The gripper on our servicing arm closes three fingers on work from 25 to 60 mm across. Please design the finger, 18 a year.

Two links carry it and keep it upright as it moves. Measured from the gripper's axis and mounting face, with the finger standing open, their pivots are at radius 41, height 147, and at radius 55, height 145. Both links end in tongues 5 mm thick, with round ends of 7 to 8 mm, and turn on 3 mm pins 10 mm long.

A rubber facing 1 mm thick will be bonded to the gripping side. Its surface should then stand at radius 33 and reach up to height 206. The three fingertips should be able to close to a circle of about 8 mm. Allow 40 N at the tip. The finger works in vacuum, beside delicate satellite parts.

Forty newtons at the tip act 59 mm above the pivots, which are only 14 mm apart. As the links slant, a pin sees up to about 200 N, and the lower end needs more care than the pad.

It is a fork 10 mm wide with a 5.2 mm slot, which lets the tongues turn freely. Two cheeks of 2.4 mm hold the pressed pins, at 200 / (2 × 2.4 × 3) = 14 MPa.

Above the fork the finger widens to 13 mm for the pad. Three pads of that width meet edge to edge at 6.5 / tan 60° = 3.8 mm from the axis, which gives the small closing circle. The flat for the facing lies at radius 34, from height 169 to 206.

The back tapers from about 12 mm at the pad's root to 4 mm at the tip, so the finger fits into narrow places. At the root, 40 N × 37 mm makes less than 5 MPa. The whole outline lies in one plane, so I mill it from 7075 plate.

Sharp edges could cut a satellite's foil or wiring, so I round those of tip, back and fork to 0.5 mm, inside the slot too. Only the rims of the facing's flat and of the pin holes stay sharp, as rubber and pins cover them.

The model, in FreeCAD:

```python
"""Finger. x is the radius and y the height, as it stands open."""

import math
import FreeCAD as App
import Part
from FreeCAD import Vector

PIN_SEAT_D = 2.98
HEEL = Vector(55, 145, 0)
KNUCKLE = Vector(41, 147, 0)
PAD_ROOT, PAD_START, PAD_INNER, PAD_OUTER, TIP, TIP_T, FACING_T = 166, 169, 33, 47, 206, 5, 1
FORK = 10
FORK_GAP = 5.2
PAD_W = 13
LINK_W = 7
FORK_TOP, SLOT_TOP = PAD_ROOT - 10, KNUCKLE.y + LINK_W / 2 + 1.5  # the fork's sides end clear of the outline's bends
EDGE_R = 0.5  # spares foil and wiring


def drilled(shape, places, d, depth):
    return shape.cut([Part.makeCylinder(d / 2, depth, p - Vector(0, 0, depth)) for p in places])


def bend(before, corner, after, r):
    """Start, middle and end of the arc that rounds a corner of the outline."""
    a, b = (before - corner).normalize(), (after - corner).normalize()
    inward = (a + b).normalize()
    half_angle = a.getAngle(b) / 2
    reach = r / math.tan(half_angle)
    return corner + a * reach, corner + inward * (r / math.sin(half_angle) - r), corner + b * reach


def is_sharp(edge):
    """Whether an edge is to be rounded: not the rim of the facing's flat, a smooth joint of the outline or an inner corner."""
    box, middle = edge.BoundBox, edge.CenterOfMass
    if box.XMax < PAD_INNER + FACING_T + 0.01:
        return False
    if box.ZLength > 0.01:  # across the finger
        return any(abs(middle.y - y) < 0.01 for y in (TIP, FORK_TOP, SLOT_TOP))
    inner = ((FORK_TOP, FORK / 2), (SLOT_TOP, FORK_GAP / 2))
    return not any(abs(middle.y - y) < 0.01 and abs(abs(middle.z) - z) < 0.01 for y, z in inner)


half, face = LINK_W / 2, PAD_INNER + FACING_T

# the link from knuckle to heel
along = (HEEL - KNUCKLE).normalize()
up = Vector(-along.y, along.x, 0) * half
back = Vector(-half, 0, 0)

# corners of the outline
link_top = KNUCKLE + up
crook = link_top + along * ((PAD_OUTER - link_top.x) / along.x)
root = Vector(PAD_OUTER, PAD_ROOT, 0)
tip = Vector(PAD_INNER + TIP_T, TIP, 0)
pad_start = Vector(face, PAD_START, 0)
waist = Vector(KNUCKLE.x - half, PAD_ROOT - 4, 0)

# arcs and points of the outline, joined by straight lines
runs = [
    (HEEL - up, HEEL + along * half, HEEL + up),
    bend(HEEL + up, crook, root, 2.2),  # all bends between fork and pad
    bend(crook, root, tip, 2.2),
    (tip,),
    (Vector(face, TIP, 0),),
    (pad_start,),
    bend(pad_start, waist, KNUCKLE + back, 2.2),
    (KNUCKLE + back, KNUCKLE + (back - up).normalize() * half, KNUCKLE - up),
]
edges = []
for run, following in zip(runs, runs[1:] + runs[:1]):
    if len(run) == 3:
        edges.append(Part.Arc(*run).toShape())
    edges.append(Part.LineSegment(run[-1], following[0]).toShape())
side = Part.Face(Part.Wire(edges))
side.translate(Vector(0, 0, -PAD_W / 2))
finger = side.extrude(Vector(0, 0, PAD_W))

for way in (-1, 1):
    finger = finger.cut(Part.makeBox(TIP, TIP, FORK, Vector(KNUCKLE.x - TIP / 2, FORK_TOP - TIP, way * FORK - FORK / 2)))
finger = finger.cut(Part.makeBox(TIP, TIP, FORK_GAP, Vector(KNUCKLE.x - TIP / 2, SLOT_TOP - TIP, -FORK_GAP / 2)))
finger = finger.makeFillet(EDGE_R, [e for e in finger.Edges if is_sharp(e)])
finger = drilled(finger, [Vector(p.x, p.y, FORK / 2) for p in (KNUCKLE, HEEL)], PIN_SEAT_D, FORK)

result = finger
Part.show(result)
```
